- Shelters a motor's terminals and takes the supply cable. IP55, with dust and hosing.
- Datum: the middle of a flat pad on the motor, x along the motor; heights from the pad.
- Pad: 67 x 84 mm, with an opening of 59 x 58 and four M4 at x ±27, y ±29.5. A gasket 0.8 mm thick lies on it.
- Terminal board: 32 x 50, in the opening; its studs reach 22 mm high.
- Lid: 94 mm square, four M4 screws at ±42.5 each way, reaching 7 mm into the box. It has its own gasket, open over 80 x 80.
- Two M20 x 1.5 entries on one side. The glands have round flanges of 25 mm.
- Room: 60 mm each way from the middle.
- The box must be earthed through its screws. 4,000 a year.

An earthed metal box with thin, even walls, 4,000 times a year, is a die casting: A380, drafted so that it leaves the die.

It is 29 mm high and about 86 square, which brings the rim nearly 8 mm above the studs. Most walls are 3 mm. The entry side is 5.7 mm, because a 1.5 mm pitch needs that for nearly four turns of thread. The entries are 36 mm apart. Each has a flat seat of 25.5 mm for its gland, with 10.5 mm between them.

The floor is 2.5 mm thick, with an opening that matches the pad's. It leaves a round lobe at each corner for the holding screw.

The rim spreads to 94 mm to carry the lid's gasket, and is 2 mm thick there, so the gland flanges turn under it with 1.5 mm to spare. The lid's screws sit in corner bosses 8 mm high, outside the room, so their holes can't let water in.

CAD program (OpenSCAD, mm):

```openscad
// Terminal box. z = 0 is its underside, on the gasket, 0.8 mm above the pad.

$fn = 96;

eps = 0.01;
STOCK = 0.5;
PITCH_M4 = 0.7;
PITCH_M20 = 1.5;
TBOX = 85;
TBOX_HIGH = 29;
TBOX_FLOOR = 2.5;
LID = 94;
ENTRY_X = 18;
ENTRY_Y = 42.3;
ENTRY_Z = 13;
BOX_SCREWS = [for (x = [-27, 27], y = [-29.5, 29.5]) [x, y]];
LID_SCREWS = [for (x = [-1, 1], y = [-1, 1]) [x * TBOX / 2, y * TBOX / 2]];

DECK = [59, 58];
DECK_CORNER = 1.5;
SCREW_LAND = 4.4;  // radius of the floor left around each box screw

function arc(c, r, from, to, n = 24) =
    [for (i = [0:n]) let (a = from + (to - from) * i / n) c + r * [cos(a), sin(a)]];

function inner(points) = [for (i = [1:len(points) - 2]) points[i]];

function flipped(points, sx, sy) =
    [for (i = [len(points) - 1:-1:0]) [sx * points[i][0], sy * points[i][1]]];

// The deck opening's outline, drawn in by inset
function deck_outline(inset) =
    let (
        s = BOX_SCREWS[3],
        reach = SCREW_LAND + DECK_CORNER,
        x = DECK[0] / 2 - DECK_CORNER,
        y = DECK[1] / 2 - DECK_CORNER,
        side = [x, s[1] - sqrt(pow(reach, 2) - pow(x - s[0], 2))],
        end = [s[0] - sqrt(pow(reach, 2) - pow(y - s[1], 2)), y],
        a = atan2(s[1] - side[1], s[0] - side[0]),
        b = atan2(s[1] - end[1], s[0] - end[0]),
        quarter = concat(
            arc(side, DECK_CORNER - inset, 0, a),
            inner(arc(s, SCREW_LAND + inset, a + 180, b + 180)),
            arc(end, DECK_CORNER - inset, b, 90)
        )
    )
    concat(quarter, flipped(quarter, -1, 1), -quarter, flipped(quarter, 1, -1));

// A hole along +z; thread: the tapped length, at the major diameter, the core drill beyond
module hole(d, depth, thread = 0, pitch = 0) {
    translate([0, 0, -STOCK]) {
        cylinder(d = d - pitch, h = depth + STOCK);
        if (thread > 0)
            cylinder(d = d, h = thread + STOCK);
    }
}

module rounded(long, wide, corner) {
    offset(r = corner)
        square([long - 2 * corner, wide - 2 * corner], center = true);
}

// A rounded block with draft; the corner radius stays constant
module rib(long, wide, high, taper, corner) {
    inset = high * tan(taper);
    hull() {
        linear_extrude(eps)
            rounded(long, wide, corner);
        translate([0, 0, high - eps])
            linear_extrude(eps)
                rounded(long - 2 * inset, wide - 2 * inset, corner);
    }
}

module under(z) {
    translate([0, 0, z])
        rotate([180, 0, 0])
            children();
}

module deck_opening(taper = 3) {
    low = deck_outline(-eps * tan(taper));
    high = deck_outline((TBOX_FLOOR + eps) * tan(taper));
    n = len(low);
    polyhedron(
        points = concat(
            [for (p = low) [p[0], p[1], -eps]],
            [for (p = high) [p[0], p[1], TBOX_FLOOR + eps]]
        ),
        faces = concat(
            [[for (i = [0:n - 1]) i]],
            [[for (i = [n - 1:-1:0]) n + i]],
            [for (i = [0:n - 1]) [i, n + i, n + (i + 1) % n]],
            [for (i = [0:n - 1]) [i, n + (i + 1) % n, (i + 1) % n]]
        )
    );
}

module box_room(taper = 1.5) {
    high = TBOX_HIGH - TBOX_FLOOR;
    // x, y, radius of each corner
    hull()
        for (p = [[-40, -37, 6], [40, -37, 6], [40, 40, 8], [-40, 40, 8]])
            translate([p[0] - sign(p[0]) * p[2], p[1] - sign(p[1]) * p[2], TBOX_FLOOR])
                cylinder(r1 = p[2] - high * tan(taper), r2 = p[2] + eps * tan(taper), h = high + eps);
}

module terminal_box_casting() {
    difference() {
        under(TBOX_HIGH) {
            rib(TBOX + 1, TBOX + 1, TBOX_HIGH, 1, 9);
            rib(LID, LID, 2, 2, 4.5);
            for (p = LID_SCREWS)
                translate(0.96 * p)
                    rib(12, 12, 8, 2, 4.4);
        }
        box_room();
        deck_opening();
    }
}

difference() {
    terminal_box_casting();

    for (p = BOX_SCREWS)
        translate(p)
            under(TBOX_FLOOR)
                hole(4.5, 3);

    for (p = LID_SCREWS)
        translate(p)
            under(TBOX_HIGH)
                hole(4, 11, 9.5, PITCH_M4);

    for (x = [-ENTRY_X, ENTRY_X]) {
        translate([x, -ENTRY_Y - 1, ENTRY_Z])
            rotate([-90, 0, 0])
                hole(25.5, 1);
        // M20 x 1.5
        translate([x, -ENTRY_Y, ENTRY_Z])
            rotate([-90, 0, 0])
                hole(20, 12, 9.5, PITCH_M20);
    }
}
```
